Heights are from the bowl's rim, headings about its axis.
- Separates food from electrics in a rocking toy and carries both dome and drive. Flat and closed over the food.
- Bowl: inside sphere of radius 88, centred 28 up; wall 2, so the rim's outside is at radius 85.5. Three 18° lugs, centred at 10°, 130° and 250°, reach radius 90.2, undersides at -2. They lock by a 25° turn and should hold about 1 N m. The rim stands at full height for 45° about each lug; between, round three outlets centred at 70°, 190° and 310°, it is open or 3 lower.
- Dome: inner radius 92.3 at +2; ST2.2 screws at radius 89.5, headings 25°, 145°, 265°; locating tabs, 3 x 1, at radius 88.5, headings 90°, 210°, 330°. It brings 50 N down.
- Drive: three feet at radius 42.5, headings 70°, 190°, 310°, at +5. Laser's end on the axis at +2.
- Board: face at +6.9, screws at x -73, y ±11; inner edge at x -51, 58 long.
- Controls at radius 86.5: USB-C 192°, button 180°, switch 168°. The USB-C socket's plug has a 3.2 mm anchor, 10.5 from the socket toward the button.
- Cell: 30 x 42 x 10, centred at x 53; cover screws at y ±26.6. A 3 mm foam pad between cell and cover is squeezed to 2.
- 30,000 yearly; straight-pull mould.

One ABS moulding does it: stiff enough for the screw bosses and springy enough for the catches. A shallow dish, 2 mm thick, drops 8.5 mm into the bowl with 0.3 mm to spare. Its floor has no holes. Every opening is in the flange, outside the food.

The flange rests on the bowl's rim and takes the dome's load. Each dome screw brings 17 N, 4 mm outside that rim, which bends a 10 mm width of flange to about 10 MPa.

Under the flange, three 1.5 mm ledges catch the lugs with 0.3 mm of play, up to end walls. The first 7.6° of each ledge is a free finger, whose ridge snaps up behind the lug and overlaps it by 0.55 mm. The ledges' upper faces would be undercuts, so windows in the flange let the core form them in a straight pull.

Bosses of 4.8 mm, with gussets, carry drive, board and cover. Two ribs back the laser, a low wall frames the cell, and six pegs hold its lead.

CAD program (build123d, mm):

```python
"""Deck. Closes the dome and carries drive, board and cell. Over the food it is flat and closed; only its lower edge shows, in the bowl's outlets.

Heights here are from the floor, 62 below the bowl's rim.
"""

from math import cos, radians, sin, sqrt, tan
from build123d import *

WALL = 2.0
RIB = 1.1
ROOT_ROUND = 0.5
DRAFT, RIB_DRAFT = 1.0, 0.6
TAPER, RIB_TAPER = tan(radians(DRAFT)), tan(radians(RIB_DRAFT))
SCREW_L = 9.5
BOSS_D, PILOT_D, CLEAR_D = 4.8, 1.7, 2.6
PAD_T = 3
PAD_SQUEEZE = 0.32
PAD_GAP = PAD_T * (1 - PAD_SQUEEZE)
DOME_D, DOME_H, RIM_Z = 190, 85, 58
DOME_WALL = 1.8
DOME_R = (DOME_D**2 / 4 + DOME_H**2) / (2 * DOME_H)
DOME_CENTRE = RIM_Z + DOME_H - DOME_R
DOME_SCREW_R = 89.5
DOME_SCREW_AT = 25
TAB_AT, TAB_IN, TAB_OUT = 90, 87, 90
BOWL_R = 90
BOWL_TOP = 62
LUG_ARC = 18
LUG_T = 2.0
BAYONET_PLAY = 0.3
LEDGE_AT, LEDGE_T, LEDGE_IN, LEDGE_OUT, LEDGE_WALL_R = 10, 1.5, 85.9, 90.6, 91.9
LEDGE_TOP = BOWL_TOP - LUG_T - BAYONET_PLAY
DETENT_ARC, DETENT_TIP, DETENT_BITE, DETENT_LEAD, DETENT_FLANK = 6, 1.6, 0.55, 35, 50
LEDGE_STARTS = [LEDGE_AT - LUG_ARC / 2 + k * 120 for k in range(3)]
DECK_Z = 53.5
DECK_TOP, FLANGE_TOP = DECK_Z + WALL, BOWL_TOP + WALL
FLANGE_R = sqrt((DOME_R - DOME_WALL) ** 2 - (FLANGE_TOP - DOME_CENTRE) ** 2) - 0.3
CLIP_R, CLIP_AT, CLIP_H = 54, (58, 122), 6  # three pegs each, through which the cell's lead is woven
CLIP_PEG_D, CLIP_PITCH, CLIP_STAGGER = 2, 5, 0.9
HOUSING_Z = 73
LEG_R = 42.5
LEG_AT = 70
LEG_Z = 67
LASER_D = 6
LASER_L = 9
LASER_Z = HOUSING_Z - LASER_L
BOARD_X = -66
BOARD_SCREWS, BOARD_RESTS = [(7, -11), (7, 11)], [(-12, -26), (-12, 26)]
CONTROL_R, USB_AT, BUTTON_AT, SWITCH_AT = 86.5, -12, 0, 12
USB_H = 6.5
USB_OPENING, USB_SUNK = (9.2, 3.5), 0.4
BOARD_Z = BOWL_TOP + USB_SUNK + USB_H
ANCHOR_X = -10.5
ANCHOR_D = 3.2
KNOB = 2
SWITCH_THROW = 2
KEY_D = 6
CELL_W, CELL_L, CELL_T, CELL_X = 30, 42, 10, 53
CELL_LEAD_X = CELL_X - 9
CRADLE_PLAY = 0.4
CRADLE_H = 7
COVER_SCREW_Y = 26.6
COVER_Z = DECK_TOP + CELL_T + PAD_GAP
ON_BASE = (Align.CENTER, Align.CENTER, Align.MIN)


def polar(radius, angle):
    return radius * cos(radians(angle)), radius * sin(radians(angle))


def thirds(first):
    return [first + k * 120 for k in range(3)]


def turned(points, start=0, arc=360, mode=Mode.ADD):
    """An (r, z) outline revolved about the upright axis, through arc from the heading start."""
    with BuildSketch(Plane.XZ.rotated((0, 0, start))) as section:
        Polygon(*points, align=None)
    return revolve(section.sketch, Axis.Z, arc, mode=mode)


def stud(d, root, tip, x=0, y=0, draft=DRAFT, mode=Mode.ADD):
    """A round boss or core pin between two heights, d across at its tip and wider toward its root."""
    height = abs(tip - root)
    with Locations(Pos(x, y, root) * Rot(0 if tip > root else 180, 0, 0)):
        if draft:
            Cone(d / 2 + height * tan(radians(draft)), d / 2, height, align=ON_BASE, mode=mode)
        else:
            Cylinder(d / 2, height, align=ON_BASE, mode=mode)


def bore(d, mouth, end, x=0, y=0, lead_in=0.3, draft=0):
    """A hole from the height of its mouth to that of its end, with a lead-in."""
    stud(d, mouth, end, x, y, draft, Mode.SUBTRACT)
    if lead_in:
        stud(d, mouth, mouth + (lead_in if end > mouth else -lead_in), x, y, 45, Mode.SUBTRACT)


def pilot(mouth, end, x, y):
    """The cored hole in which a tapping screw forms its thread."""
    bore(PILOT_D - 2 * (abs(end - mouth) - 3) * RIB_TAPER, mouth, end, x, y, lead_in=0, draft=RIB_DRAFT)
    stud(PILOT_D - 0.2, mouth, mouth + (0.4 if end > mouth else -0.4), x, y, 45, Mode.SUBTRACT)


def rib(length, thick, root, tip, place=Location(), draft=RIB_DRAFT, mode=Mode.ADD):
    """A drafted rib along the x of place, thick at its root."""
    with BuildSketch(Plane(place * Pos(0, 0, root) * Rot(0 if tip > root else 180, 0, 0))) as foot:
        Rectangle(length, thick)
    return extrude(foot.sketch, abs(tip - root), taper=draft, mode=mode)


def level(builder, z):
    """The level faces at that height, the largest last."""
    return builder.faces().filter_by(Plane.XY).filter_by_position(Axis.Z, z - 0.01, z + 0.01).sort_by(SortBy.AREA)


def radial(heading, r, side=0):
    return Rot(0, 0, heading) * Pos(r, side)


def on_flange(control):
    """Where a control passes through the deck's flange, with x along the rim."""
    return radial(180 - control, CONTROL_R) * Rot(0, 0, 90)


def bowl_ball(radius, top, bottom=None):
    """The part of a sphere about the bowl's centre that lies between two heights."""
    with BuildPart() as ball:
        with Locations((0, 0, BOWL_R)):
            Sphere(radius)
        split(bisect_by=Plane.XY.offset(top), keep=Keep.BOTTOM)
        if bottom is not None:
            split(bisect_by=Plane.XY.offset(bottom), keep=Keep.TOP)
    return ball.part


def ledge_windows():
    """The openings in the flange through which the ledges' tops are moulded."""
    lean = (FLANGE_TOP - LEDGE_TOP) * 3 * TAPER
    with BuildPart() as windows:
        for start in LEDGE_STARTS:
            turned([(LEDGE_IN, LEDGE_TOP), (LEDGE_OUT, LEDGE_TOP), (LEDGE_OUT + 0.05, FLANGE_TOP), (LEDGE_IN - lean, FLANGE_TOP)], start - DETENT_TIP, LUG_ARC + DETENT_TIP)
    return windows.part


seat, ledge_bottom = BOWL_R - WALL - BAYONET_PLAY, LEDGE_TOP - LEDGE_T
with BuildPart() as deck:
    stud(2 * FLANGE_R, BOWL_TOP, FLANGE_TOP)
    add(bowl_ball(seat, BOWL_TOP, DECK_Z))
    add(bowl_ball(seat - WALL, FLANGE_TOP + 1, DECK_TOP), mode=Mode.SUBTRACT)
    fillet(deck.faces().sort_by(Axis.Z)[0].edges(), 1)
    # Bayonet ledges with their outer and end walls
    outer = [(LEDGE_WALL_R - 0.1, ledge_bottom), (LEDGE_WALL_R, BOWL_TOP)]
    for start in LEDGE_STARTS:
        turned([(LEDGE_IN, ledge_bottom), *outer, (LEDGE_IN, BOWL_TOP)], start + DETENT_ARC, LUG_ARC - DETENT_ARC + 1.2)
    add(ledge_windows(), mode=Mode.SUBTRACT)
    # Each ledge begins as a springy finger, whose ridge rises behind the lug
    height = BAYONET_PLAY + DETENT_BITE
    crest = -0.1 - DETENT_BITE / tan(radians(DETENT_FLANK))
    ridge = [(crest - 0.3 - height / tan(radians(DETENT_LEAD)), 0), (crest + height / tan(radians(DETENT_FLANK)), 0), (crest, height), (crest - 0.3, height)]
    for start in LEDGE_STARTS:
        turned([(LEDGE_IN, ledge_bottom), (LEDGE_OUT, ledge_bottom), (LEDGE_OUT, LEDGE_TOP), (LEDGE_IN, LEDGE_TOP)], start - DETENT_TIP, DETENT_TIP + DETENT_ARC)
        with BuildSketch(Plane(radial(start, LEDGE_IN + 0.4) * Pos(0, 0, LEDGE_TOP) * Plane.YZ.location)):
            Polygon(*ridge, align=None)
        extrude(amount=LEDGE_OUT - LEDGE_IN - 0.8)
    # Cell cradle, open where the leads leave
    with BuildPart():
        with BuildSketch(Plane.XY.offset(DECK_TOP)):
            with Locations((CELL_X, 0)):
                RectangleRounded(CELL_W + 2 * (CRADLE_PLAY + 1.3), CELL_L + 2 * (CRADLE_PLAY + 1.3), 2.3)
        extrude(amount=CRADLE_H, taper=RIB_DRAFT)
        with BuildSketch(Plane.XY.offset(DECK_TOP)):
            with Locations((CELL_X, 0)):
                RectangleRounded(CELL_W + 2 * CRADLE_PLAY, CELL_L + 2 * CRADLE_PLAY, 1)
        extrude(amount=CRADLE_H, taper=-RIB_DRAFT, mode=Mode.SUBTRACT)
        rib(7, 6, DECK_TOP + CRADLE_H, DECK_TOP, Pos(CELL_LEAD_X, CELL_L / 2), draft=2, mode=Mode.SUBTRACT)
    # Bosses for drive, board and cell cover, with gussets
    for heading in thirds(LEG_AT):
        rib(RIB, 2 * BOSS_D, DECK_TOP, LEG_Z - 4, Pos(polar(LEG_R, heading)))
    for side in (-1, 1):
        rib(RIB, 3.6, DECK_TOP, DECK_TOP + CRADLE_H - 1, Pos(CELL_X, side * (COVER_SCREW_Y - 3)))
    for x, y in BOARD_SCREWS:
        rib(RIB + 0.1, 2 * BOSS_D, DECK_TOP, BOARD_Z - 4, Pos(BOARD_X - x, y))
    bosses = [(*polar(LEG_R, heading), LEG_Z) for heading in thirds(LEG_AT)]
    bosses += [(BOARD_X - x, y, BOARD_Z) for x, y in BOARD_SCREWS] + [(CELL_X, side * COVER_SCREW_Y, COVER_Z) for side in (-1, 1)]
    for x, y, top in bosses:
        stud(BOSS_D, DECK_TOP, top, x, y, RIB_DRAFT)
    # Rests under the board's inner edge, which take the push on its controls
    for x, y in BOARD_RESTS:
        rib(4, RIB + 0.2, DECK_TOP, BOARD_Z, Pos(BOARD_X - x, y))
    # Two ribs that keep the laser against the shoulder of its seat, with its lead between them
    for side in (-1, 1):
        rib(RIB + 0.1, LASER_D, DECK_TOP, LASER_Z, Pos(side * (LASER_D - RIB) / 2, 0))
    # Pegs for the cell's lead
    for heading in CLIP_AT:
        for k in (-1, 0, 1):
            peg = radial(heading, CLIP_R + (-1) ** k * CLIP_STAGGER, k * CLIP_PITCH).position
            stud(CLIP_PEG_D, DECK_TOP, DECK_TOP + CLIP_H, peg.X, peg.Y, RIB_DRAFT)
    fillet(level(deck, DECK_TOP).edges(), ROOT_ROUND)
    for x, y, top in bosses:
        pilot(top, max(DECK_TOP, top - SCREW_L - WALL), x, y)
    # Holes in the flange for the dome's screws and tabs, and for socket, plug anchor, button and switch
    with BuildSketch(Plane.XY.offset(BOWL_TOP)):
        with PolarLocations(DOME_SCREW_R, 3, DOME_SCREW_AT):
            Circle(CLEAR_D / 2)
        with PolarLocations((TAB_IN + TAB_OUT) / 2, 3, TAB_AT):
            Rectangle(TAB_OUT - TAB_IN + 0.6, RIB + 0.2)
        with Locations(on_flange(USB_AT)):
            SlotOverall(*USB_OPENING)
            with Locations((ANCHOR_X, 0)):
                Circle(ANCHOR_D / 2)
        with Locations(on_flange(BUTTON_AT)):
            Circle(KEY_D / 2 + 0.15)
        with Locations(on_flange(SWITCH_AT)):
            RectangleRounded(KNOB + SWITCH_THROW + 0.8, KNOB + 0.6, 0.4)
    extrude(amount=WALL, mode=Mode.SUBTRACT)

result = deck.part
```
